- Holds one edge of a lift-out steel cover, level with the frame round it.
- Datum: the edge of the frame's opening; distances count inward, under the cover.
- The frame is 3 mm steel sheet, and so is the cover. Their undersides are flush.
- Two M6 screws come down through the cover, at 30 and 83 mm from the edge, on one line square to it.
- A frame rail stands 18 mm outside the edge. The piece must stay clear of it.
- Load: a share of the cover's 22 kg, at most 50 N on the inner screw.
- The cover comes off for service, so the threads are used repeatedly.
- 240 a year, two to a machine.

Three millimetres of sheet would give an M6 screw only three turns of thread. A separate 5 mm strip of S235 gives five, and it can be welded to the frame's underside.

The tab is 112 × 40 mm. It reaches 14 mm under the frame for the weld and stops 4 mm short of the rail. From there it runs past both screws and ends 15 mm beyond the inner one. With 50 N at that screw, the bending stress at the opening's edge is 50 × 83 / (40 × 5² / 6) = 25 MPa, so thread length sets the thickness, not strength.

The outline is laser-cut with 4 mm corners. Both threads go right through and are tapped after welding, so heat doesn't distort them.

The part in FreeCAD (millimetres):

```python
"""Long deck tab. The origin is the outer screw's axis, on the tab's underside; x points out toward the rail, and the opening's edge is at x = 30."""

import FreeCAD as App
import Part
from FreeCAD import Vector

TAB = (59, 40, 5)
LONG_TAB_HOLES = [(-53, 0), (0, 0)]


def drilled(piece, places, d, depth):
    """Through holes; threads are drawn plain at their outer diameter."""
    return piece.cut([Part.makeCylinder(d / 2, depth, Vector(x, y, 0)) for x, y in places])


holes = LONG_TAB_HOLES

start, end = holes[0][0] - 15, TAB[0] - 15
tab = Part.makeBox(end - start, TAB[1], TAB[2], Vector(start, -TAB[1] / 2, 0))
upright = [e for e in tab.Edges if abs(e.CenterOfMass.z - TAB[2] / 2) < 0.001]
tab = tab.makeFillet(4, upright)
tab = drilled(tab, holes, 6, TAB[2])

result = tab
Part.show(result)
```
